Pivot bearing for one leg of a folding push handle, 1,000 a year. Datum: the middle of the leg's tube, positive outboard.

- Tube: 32 mm outside, 1.5 mm wall, cross-drilled 18.25 mm through both walls.
- An M8 bolt runs through and is tightened to set the friction. It must not crush the tube.
- The leg sits in a tower slot from −23 to +19 mm. A rubber washer, 26 mm across and 2 mm thick, lies at each end and should be squeezed to 1.65 mm.
- A stop plate, 4 mm thick with an 18.2 mm hole, sits on the inboard end, flush with it.
- Leaning on the grip puts 34 N m from the tube through this part into the stop plate.
- Indoors, splashed, handled daily.

The bolt's clamping force must go straight from washer to washer, so the sleeve runs through the whole slot. The slot is 42 mm wide, and less two washers at 1.65 mm the length is 38.7 mm. The tube then only hangs on the sleeve and is never squeezed.

Most of it is 18 mm across, a close fit in the tube's holes and in the stop plate. It stands about 5 mm out of the tube inboard, enough for the 4 mm plate. Outboard it ends in a head 26 mm across and 1.3 mm thick. The head gives the rubber washer its full face and sets the sleeve's depth against the tube.

The bore is 8.2 mm, so the handle turns freely on the bolt. The 34 N m twist the 18 mm shank with 34,000 / 1,096 = 31 MPa, which is low for 304. It is all round, so it is turned and drilled from bar, and 304 welds to tube and plate.

The part in FreeCAD (millimetres):

```python
"""Handle sleeve."""

import FreeCAD as App
import Part
from FreeCAD import Vector

SLOT_X = (125, 167)
HANDLE_X = 148
TUBE_D = 32
SLEEVE_D = 18
PIVOT_HOLE = 8.2
WASHER_D = 26
WASHER_SET = 1.65
SLEEVE_X = (SLOT_X[0] + WASHER_SET, SLOT_X[1] - WASHER_SET)
SLEEVE_END, SLEEVE_NECK, SLEEVE_HEAD = SLEEVE_X[0] - HANDLE_X, TUBE_D / 2 + 0.05, SLEEVE_X[1] - HANDLE_X
SLEEVE = [(PIVOT_HOLE / 2, SLEEVE_END), (SLEEVE_D / 2 - 0.3, SLEEVE_END), (SLEEVE_D / 2, SLEEVE_END + 0.3), (SLEEVE_D / 2, SLEEVE_NECK),
          (WASHER_D / 2, SLEEVE_NECK), (WASHER_D / 2, SLEEVE_HEAD), (PIVOT_HOLE / 2, SLEEVE_HEAD)]

points = [Vector(x, 0, z) for x, z in SLEEVE]
profile = Part.Face(Part.makePolygon(points + points[:1]))

result = profile.revolve(Vector(0, 0, 0), Vector(0, 0, 1), 360)
Part.show(result)
```
